Each roller brush of a grill cleaning robot hangs from one end. This part carries it in two bearings and passes the motor's torque on.

Measure z from the brush's inner face, positive toward its free end.
- Bearings: 12 mm bore, 5 mm wide. The front one's outer face is at z −2.5, the rear one's back face at z −31. The part must go in by hand from the brush side and be held both ways; a 12 x 1 mm DIN 471 circlip is available.
- Motor coupling: a steel hexagon, 7.2 mm across flats, from z −34 to −27. The motor's 4 mm shaft passes through it and ends at z −26. The hexagon must float, so that the motor takes no side load.
- Brush shaft: plastic, moulded round the front end; it narrows to 12.4 mm outside and ends at z 32.

Loads: 0.22 N m of torque, 50 N sideways at z 69, and an estimated 13 N m of bending when the robot is dropped. Grease and steam are about. We need 150,000 a year.

The drop governs. At the 9 mm shank, 13 N m gives 13,000 / 71.6 = 182 MPa, which calls for steel; the 50 N blow gives only 48 MPa. A thicker shank would leave too little plastic inside 12.4 mm.

At 150,000 a year it is cold headed from C10C, which forms shank, flange and socket with little waste. Only the 12 mm journal is ground, to between 11.981 and 11.992 mm, so that it slides through both bearings by hand. Their bores may be as small as 11.992 mm, in which an h6 journal of full size would be 8 µm tight. The rest is zinc plated against damp.

A 14.4 mm flange stops against the front bearing, and a circlip in an 11.5 mm groove closes the rear.

The hexagonal socket is 7.4 mm across flats, 0.2 mm more than the coupling, so that it floats. A 45° lead-in helps it find the hexagon. At its corners 1.5 mm of steel remains under the groove. The shank ends at z 28.5, inside the plastic, and a rolled knurl passes on the torque.

The model, in CadQuery:

```python
"""Spindle. Its journal, ground to slide, is pushed by hand through both bearings, and held between its flange and a circlip. The shank is drawn smooth; a knurl is rolled on it from z 4 to 24 for the shaft that is moulded over it."""

import math
import cadquery as cq

SPINDLE_D = 12
SPINDLE_FLANGE_D = 14.4
SPINDLE_FLANGE_T = 1.2
SHANK_D = 9
SHANK_TO = 28.5
CLIP_GROOVE = 11.5
CLIP_T = 1
CLIP_MARGIN = 1.2
DOG_AF = 7.2
DOG_PLAY = 0.2
SOCKET_DEPTH = 7.8
SOCKET_LEAD = 1.2
BEARING_W = 5
BEARING_SPAN = 23.5
BEARING_FRONT = -2.5
BEARING_BACK = BEARING_FRONT - BEARING_SPAN - BEARING_W
SPINDLE_TAIL = BEARING_BACK - CLIP_T - 0.1 - CLIP_MARGIN


def turned(profile):
    """A profile of (radius, z) corners turned about z."""
    return cq.Workplane("XZ").polyline(profile).close().revolve(360, (0, 0), (0, 1))


def spindle_profile():
    """The spindle as (radius, z) corners."""
    journal, flange = SPINDLE_D / 2, BEARING_FRONT + SPINDLE_FLANGE_T
    return [(0, SPINDLE_TAIL), (journal - 0.4, SPINDLE_TAIL), (journal, SPINDLE_TAIL + 0.5), (journal, BEARING_FRONT), (SPINDLE_FLANGE_D / 2, BEARING_FRONT), (SPINDLE_FLANGE_D / 2, flange),
            (SHANK_D / 2 + 0.9, flange), (SHANK_D / 2, flange + 2), (SHANK_D / 2, SHANK_TO - 0.5), (SHANK_D / 2 - 0.5, SHANK_TO), (0, SHANK_TO)]


clip_groove = turned([(CLIP_GROOVE / 2, BEARING_BACK), (SPINDLE_D, BEARING_BACK), (SPINDLE_D, SPINDLE_TAIL + CLIP_MARGIN), (CLIP_GROOVE / 2, SPINDLE_TAIL + CLIP_MARGIN)])
socket = (
    cq.Workplane("XY", origin=(0, 0, SPINDLE_TAIL))
    .polygon(6, (DOG_AF + DOG_PLAY) / math.cos(math.radians(30)))
    .extrude(SOCKET_DEPTH)
)
socket_lead = turned([(0, SPINDLE_TAIL), (DOG_AF / 2 + SOCKET_LEAD, SPINDLE_TAIL), (DOG_AF / 2, SPINDLE_TAIL + SOCKET_LEAD), (0, SPINDLE_TAIL + SOCKET_LEAD)])

result = turned(spindle_profile()).cut(clip_groove).cut(socket).cut(socket_lead)
```
